- Holds the two front bearings of a 25,000 rpm milling spindle and centres them in an aluminium housing. 200 a year.
- Heights run from the nose face. The housing's front face is at 32 mm, with six M5 threads on an 81 mm circle, one of them straight towards the machine's plate. Its 72.00 mm bore guides from 41 to 77 mm.
- The bearings' outer rings are 62 mm across and stand between 38 and 74 mm. They need 0.005 mm of play, cold or 20 K warmer.
- A 98 mm cover seats flat at 24 mm and pushes the rings rearward. It has six holes for M4 screws on a 78 mm circle, midway between the M5 places.
- The carrier goes on from behind, over a 44.4 mm rotor.
- 500 N sideways at the nose puts 500 x 211 / 155 = 681 N on the pair. Along the axis, 500 N acts either way.
- Chips and splashes reach the outside.
- Room: 130 mm across, but only 57 mm from the axis towards the machine's plate.

The bearings need a seat that keeps its size when warm. In aluminium, 20 K would open 62 mm by 62 x 20 x 0.000011 = 0.014 mm more than the rings grow, nearly three times the permitted play. So the carrier is 42CrMo4, turned, milled to its eight-sided outline, ground and blackened.

The 62.005 mm seat is open towards the tool, so the grinding wheel reaches all 50 mm of it. It ends at a 3 mm thick shoulder. The 56 mm opening there lets the rotor through and still leaves a 3 mm step all round to back the outer rings. The bush wall is 5 mm.

The bush is 71.99 mm outside, 0.01 mm under the housing bore, and fills it to 77 mm.

The flange is 8 mm thick. Its M5 heads sink 5.2 mm, so they stay below the cover's seat, and the cover's M4 screws have the full 8 mm for thread. On the plate side the flange stops 54 mm from the axis, 3 mm clear.

CAD program (OpenSCAD, mm):

```openscad
// Front carrier. z = 0 is the cover's seat, 24 mm behind the nose face; z runs rearward, and the machine's plate is on the -x side.

$fn = 192;

M4 = 4;
M5_CLEARANCE = 5.5;
SNUG = 0.005;
REGISTER = 0.01;
EDGE = 0.5;
WIDTH = 114;
HALF = WIDTH / 2;
FLANGE_Z = 24;
FLANGE_T = 8;
FLANGE_FACE_D = 99;
FLANGE_BLANK_D = 122;
FLANGE_CONE = 30;
FLANGE_RISE = (FLANGE_BLANK_D - FLANGE_FACE_D) / 2 * tan(FLANGE_CONE);
FACET_LOW = 38;
SET_BACK = 3;  // the flange stands clear of the machine's plate
FRONT_OD = 62;
FRONT_W = 14;
FRONT_NUT_Z = 20;
NUT_T = 8;
LAB_Z = FRONT_NUT_Z + NUT_T;
LAB_L = 10;
FRONT_Z = LAB_Z + LAB_L;
SPACER_L = 8;
SPACER_Z = FRONT_Z + FRONT_W;
COLLAR_Z = SPACER_Z + SPACER_L + FRONT_W;
OUTER_SHOULDER = 56;
CARRIER_D = 72;
STEP_Z = COLLAR_Z + 3;
CARRIER_L = STEP_Z - FLANGE_Z;
CARRIER_SEAT_L = COLLAR_Z - FLANGE_Z;
FLANGE_CBORE = [9.5, 5.2];  // diameter, depth
EPS = 0.01;

// An anticlockwise outline from its corners on the +y side.
function mirrored(half) =
    concat(half, [for (i = [len(half) - 1 : -1 : 0]) [half[i].x, -half[i].y]]);

FLANGE_OUTLINE = mirrored([
    [HALF, HALF - FACET_LOW],
    [HALF - FACET_LOW, HALF],
    [FACET_LOW - HALF, HALF],
    [SET_BACK - HALF, HALF - FACET_LOW + SET_BACK]
]);

// A turned shape from its [diameter, z] corners.
module turned(corners) {
    rotate_extrude()
        polygon([for (c = corners) [c[0] / 2, c[1]]]);
}

// Children at six places on a circle.
module polar(radius, start = 0) {
    for (i = [0 : 5])
        rotate([0, 0, start + i * 60])
            translate([radius, 0, 0])
                children();
}

module flange() {
    difference() {
        linear_extrude(FLANGE_T)
            polygon(FLANGE_OUTLINE);
        turned([
            [FLANGE_FACE_D, -EPS],
            [FLANGE_BLANK_D, -EPS],
            [FLANGE_BLANK_D, FLANGE_RISE],
            [FLANGE_FACE_D, 0]
        ]);
    }
}

module bush() {
    od = CARRIER_D - REGISTER;
    turned([
        [0, FLANGE_T - EPS],
        [od, FLANGE_T - EPS],
        [od, CARRIER_L - EDGE],
        [od - 2 * EDGE, CARRIER_L],
        [0, CARRIER_L]
    ]);
}

// Seat of two 7007 bearings, with the shoulder behind it
module bore() {
    seat = FRONT_OD + SNUG;
    turned([
        [0, -EPS],
        [seat + 2 * (EDGE + EPS), -EPS],
        [seat, EDGE],
        [seat, CARRIER_SEAT_L],
        [OUTER_SHOULDER, CARRIER_SEAT_L],
        [OUTER_SHOULDER, CARRIER_L + EPS],
        [0, CARRIER_L + EPS]
    ]);
}

module flange_screw() {
    translate([0, 0, -EPS]) {
        cylinder(d = M5_CLEARANCE, h = FLANGE_T + 2 * EPS);
        cylinder(d = FLANGE_CBORE[0], h = FLANGE_CBORE[1] + EPS);
    }
}

module cover_screw() {
    translate([0, 0, -EPS])
        cylinder(d = M4, h = FLANGE_T + 2 * EPS);
}

module carrier() {
    difference() {
        union() {
            flange();
            bush();
        }
        bore();
        polar(40.5) flange_screw();
        polar(39, 30) cover_screw();
    }
}

carrier();
```
